A pump rotor of aluminium spins at 13,500 rpm and needs a place near its top where small correction weights can be added or moved without cutting the rotor.
- The rotor's top face runs from 86 to 144 mm diameter, and has eight M8 threads on a 128 circle, 16 deep.
- Its rim is a spigot of 144.05 diameter, 4.5 high above a shoulder.
- The nut that holds the rotor is reached through the 86 mm opening, which stays free.
- Room: 168 across, and 20 mm above the top face including screw heads.
- Must stay centred from 5 C to the 80 C bake-out.
- High vacuum: nothing plated, no trapped gas.
- 200 needed each year.

If the ring shifts, the balance is lost, so the fit comes first. The ring lies outside the spigot with a 144 mm recess, 0.05 mm tight. Aluminium grows more than steel, so heat tightens it, and about 0.02 mm is left at 5 C. The lip is 4 mm deep against a 4.5 mm spigot, so the ring seats on the top face and not on the shoulder.

17-4PH is strong and needs no plating. With an outside of 155 mm, spin alone gives about 82 MPa at the bore. Even three times that beside a hole is 250 MPa, against a yield above 700.

It is turned, then drilled. Eight 9 mm holes take the M8 screws, which must be vented ones with a bore right through, since plain screws would trap gas at the bottom of the rotor's threads. Between them, on a 108 mm circle, eight M6 holes take set screws as weights. They pass through the 6 mm plate over the rotor's face.

The model, in OpenSCAD:

```openscad
// Balance ring. z = 0 is the lip's lower edge, 4 mm below the rotor's top face.

$fn = 96;

CLEAR_M8 = 9;

RING_D = 155;
RING_BORE = 86;
RING_T = 10;
RING_CIRCLE = 128;
BALANCE_CIRCLE = 108;
RING_SEAT_D = 144;
RING_RECESS = 4;
BALANCE_M = 6;
HOLE_COUNT = 8;

EDGE_CHAMFER = 1;
SEAT_CHAMFER = 0.5;
eps = 0.01;


// Places children on a bolt circle.
module bolt_circle(d, count, start = 0) {
    for (k = [0 : count - 1])
        rotate([0, 0, start + 360 * k / count])
            translate([d / 2, 0, 0])
                children();
}

module hole(d, depth) {
    translate([0, 0, -eps])
        cylinder(d = d, h = depth + 2 * eps);
}

// Half section, x is the radius and y the height.
module half_section() {
    polygon([
        [RING_BORE / 2, RING_RECESS],
        [RING_SEAT_D / 2, RING_RECESS],
        [RING_SEAT_D / 2, SEAT_CHAMFER],
        [RING_SEAT_D / 2 + SEAT_CHAMFER, 0],
        [RING_D / 2, 0],
        [RING_D / 2, RING_T - EDGE_CHAMFER],
        [RING_D / 2 - EDGE_CHAMFER, RING_T],
        [RING_BORE / 2 + EDGE_CHAMFER, RING_T],
        [RING_BORE / 2, RING_T - EDGE_CHAMFER]
    ]);
}

difference() {
    rotate_extrude($fn = 288)
        half_section();

    bolt_circle(RING_CIRCLE, HOLE_COUNT, 22.5)
        hole(CLEAR_M8, RING_T);

    bolt_circle(BALANCE_CIRCLE, HOLE_COUNT)
        hole(BALANCE_M, RING_T);  // tapped for balance screws
}
```
